The encoder at the back of a servo motor needs a cover to IP44. Datum: the cover's rim, distances rearward; the cable leaves on +X.

- Motor housing: its face is at -2, with a cross-shaped outline in a 60 mm square. Between lies a rubber gasket, 2.5 mm free, to be squeezed to exactly 2.
- Four M3 × 35 screws at (±10.25, ±25.6); their threads start at -3, under sockets 6.2 wide and 1 deep.
- A 2.8 mm hole, 2.5 deep, at (-25.4, -9), so that the cover fits one way only.
- Inside: a 48 mm circuit board at 22 to 23.6, cut flat at x = 21.5 toward the cable and notched by 4.4 mm radius round each screw; its sockets reach 27.9, and a 3 mm cable loops above the board.
- Cable block: foot 12 × 28 on a flat at x = 29.1, centred at 24.5, with 2.2 mm thread-forming screws at y = ±10 and a rubber nose in an 8.1 mm hole.

The back may reach 40. Live electronics, 80 °C. 20,000 a year.

Electronics inside and 80 °C outside lead to flame-rated PBT-GF30, injection-moulded with 1.8 mm walls and 1° of draft. It stands 33.5 mm high, which leaves the cable loop its room above the board.

Sealing depends on the gasket's squeeze, so the screws must not set it. Four feet, 5.8 mm across and 3 mm long, stand on metal in the housing's sockets. They fix the gap at 2 mm and carry the clamping force. Tubes run from the feet to the screw seats at 27.5 mm, outside the sealed space, and pass the board's notches. Slots 6.6 mm wide notch the back edge at the screws.

A 2 mm peg beside one edge enters the odd hole and prevents a turned cover.

One slide forms the cable side: a recess 12.4 × 28.4 mm for the block, the 8.1 mm hole and two 1.75 mm pilot holes. Bosses behind those give the screws 6.2 mm of depth.

CAD program (CadQuery, mm):

```python
"""Cover. Its rim lies at Z = 0, and Z runs rearward.

LENGTH, SIGNAL's "at" and the names that end in _AT count from the motor's mounting face, 98 mm ahead of the rim.
"""

import math
import cadquery as cq

FLANGE = 60
HALF = FLANGE / 2
GASKET_AT = 96
COVER_AT = 98
LENGTH = 131.5
TOP_TIP, SIDE_TIP, NOTCH = 17.5, 19.4, (21, 20.6)  # half widths of the arms, and the corner between them
NOTCH_R = 4
CLEAR = {2: 2.4, 2.5: 2.7, 3: 3.4}
SOCKET_DEPTH = 1
COVER_WALL, COVER_DRAFT, COVER_EDGE_R, COVER_TIP_R = 1.8, 1, 1, 2.4
COVER_SCREW_X, COVER_SCREW_Y, SCALLOP_W, SCALLOP_DEPTH = 10.25, 25.6, 6.6, 2.3
COVER_SCREWS = [(sx * COVER_SCREW_X, sy * COVER_SCREW_Y) for sx, sy in ((1, 1), (-1, 1), (-1, -1), (1, -1))]
COVER_SEAT_AT = 125.5
COVER_SEAT_D = 5.9
FOOT_D = 5.8
FOOT_EDGE = 0.3
TUBE_W = 7
TUBE_DRAFT = 0.6
COVER_KEY = (-25.4, -9)
COVER_KEY_D = 2
COVER_KEY_IN = 2
SIGNAL = dict(at=122.5, face=29.1, size=(12, 28, 7), screws=(0, 10), d=6.5, wall=0.8)
FLAT_PLAY = 0.4
PILOT_HOLE, PILOT_DEPTH, PILOT_BOSS, PILOT_END = 1.75, 6.2, 4.6, 1  # for ST2.2 screws


def forward(z):
    return cq.Plane(origin=(0, 0, z), xDir=(1, 0, 0), normal=(0, 0, -1))


def side(x, z):
    """The outlets' face: its X runs toward the shaft, its Z out of the motor."""
    return cq.Plane(origin=(x, 0, z), xDir=(0, 0, -1), normal=(1, 0, 0))


def turned(*points):
    """A solid revolved about Z, from (diameter, z) corners."""
    return (
        cq.Workplane("XZ")
        .polyline([(d / 2, z) for d, z in points])
        .close()
        .revolve(360, (0, 0, 0), (0, 1, 0))
    )


def outline(z, grow, tip_r):
    """The body's section: a square whose corners are relieved for the mounting screws."""
    quarter = [(HALF, SIDE_TIP), NOTCH, (TOP_TIP, HALF)]
    lower = quarter + [(-x, y) for x, y in reversed(quarter)]
    corners = [cq.Vector(x, y, 0) for x, y in lower + [(-x, -y) for x, y in lower]]
    normals = [
        (b - a).cross(cq.Vector(0, 0, 1)).normalized()
        for a, b in zip(corners, corners[1:] + corners[:1])
    ]
    arcs = []
    for i, corner in enumerate(corners):
        before, after = normals[i - 1], normals[i]
        r = -NOTCH_R if i % 3 == 1 else tip_r - grow  # negative where the corner is hollow
        center = corner - (before + after) * (r / (1 + before.dot(after)))
        middle = (before + after).normalized()
        arcs.append([center + n * (r + grow) for n in (before, middle, after)])

    path = cq.Workplane("XY", origin=(0, 0, z)).moveTo(arcs[-1][2].x, arcs[-1][2].y)
    for start, middle, end in arcs:
        path = path.lineTo(start.x, start.y).threePointArc((middle.x, middle.y), (end.x, end.y))
    return path.close().val()


def drafted(grow, tip_r, length, angle):
    """The outline drawn rearward from the rim, its walls leaning in by the draft angle."""
    lean = length * math.tan(math.radians(angle))
    sections = [outline(0, grow, tip_r), outline(length, grow - lean, tip_r - lean)]
    return cq.Workplane(obj=cq.Solid.makeLoft(sections, True))


def screw_slots(plane, width):
    """Slots that run from the cover's screws out through its edge."""
    return (
        cq.Workplane(plane)
        .pushPoints([(x, y + math.copysign(3, y)) for x, y in COVER_SCREWS])
        .slot2D(6 + width, width, 90)
    )


def cover_room():
    seat, ceiling, outlet = COVER_SEAT_AT - COVER_AT, LENGTH - COVER_WALL - COVER_AT, SIGNAL["at"] - COVER_AT
    room = drafted(-COVER_WALL, 1.2, ceiling, COVER_DRAFT)
    # Tubes for the screws, which press the gasket's eyes and are wider round the heads
    for start, width in ((0, TUBE_W), (seat - COVER_WALL, COVER_SEAT_D + 2.8)):
        top_width = width + 2 * (ceiling - start) * math.tan(math.radians(TUBE_DRAFT))
        room = room.cut(screw_slots(forward(ceiling), top_width).extrude(ceiling - start, taper=TUBE_DRAFT))
    # The rib that carries the key
    rib_width = COVER_KEY_D + 0.1 + 2 * ceiling * math.tan(math.radians(TUBE_DRAFT))
    room = room.cut(
        cq.Workplane(forward(ceiling))
        .center(COVER_KEY[0] - 3, -COVER_KEY[1])
        .slot2D(6 + rib_width, rib_width)
        .extrude(ceiling, taper=TUBE_DRAFT)
    )
    # Bosses for the outlet's screws
    boss_x = SIGNAL["face"] - PILOT_DEPTH - PILOT_END + 10 / 2
    bosses = (
        cq.Sketch()
        .push([(boss_x, sy * SIGNAL["screws"][1]) for sy in (1, -1)])
        .rect(10, PILOT_BOSS)
        .reset()
        .vertices()
        .fillet(0.8)
        .reset()
    )
    return room.cut(
        cq.Workplane(forward(ceiling))
        .placeSketch(bosses)
        .extrude(ceiling - outlet + PILOT_BOSS / 2, taper=COVER_DRAFT)
    )


height, seat, foot = LENGTH - COVER_AT, COVER_SEAT_AT - COVER_AT, COVER_AT - GASKET_AT + SOCKET_DEPTH
outlet, waist = SIGNAL["at"] - COVER_AT, seat / 2

part = drafted(0, COVER_TIP_R, height, COVER_DRAFT).faces(">Z").edges().fillet(COVER_EDGE_R)
part = part.cut(cover_room())

# Feet and key
for places, d, length in ((COVER_SCREWS, FOOT_D, foot), ([COVER_KEY], COVER_KEY_D, COVER_AT - GASKET_AT + COVER_KEY_IN)):
    slope = 2 * math.tan(math.radians(TUBE_DRAFT))
    peg = turned(
        (0, 0),
        (d, 0),
        (d - (length - FOOT_EDGE) * slope, FOOT_EDGE - length),
        (d - length * slope - 2 * FOOT_EDGE, -length),
        (0, -length),
    )
    for x, y in places:
        part = part.union(peg.translate((x, y, 0)))

# Screw holes, seats, and the scallops in the back edge
hole = turned(
    (0, -foot), (CLEAR[3] + 0.2, -foot), (CLEAR[3] - 0.15, waist), (CLEAR[3] + 0.2, seat),
    (COVER_SEAT_D, seat), (COVER_SEAT_D + 0.2, height), (0, height),
)
for x, y in COVER_SCREWS:
    part = part.cut(hole.translate((x, y, 0)))
scallop_plane = cq.Plane(origin=(0, 0, height - SCALLOP_DEPTH), xDir=(1, 0, 0), normal=(0, 0, 1))
part = part.cut(screw_slots(scallop_plane, SCALLOP_W).extrude(SCALLOP_DEPTH))

# Flat, cable hole and pilot holes for the encoder outlet
flat = side(SIGNAL["face"], outlet)
part = part.cut(
    cq.Workplane(flat).rect(SIGNAL["size"][0] + FLAT_PLAY, SIGNAL["size"][1] + FLAT_PLAY).extrude(1)
)
part = part.cut(cq.Workplane(flat).circle(SIGNAL["d"] / 2 + SIGNAL["wall"]).extrude(-3))
part = part.cut(
    cq.Workplane(flat)
    .pushPoints([(0, sy * SIGNAL["screws"][1]) for sy in (1, -1)])
    .circle(PILOT_HOLE / 2)
    .extrude(-PILOT_DEPTH)
)

result = part
```
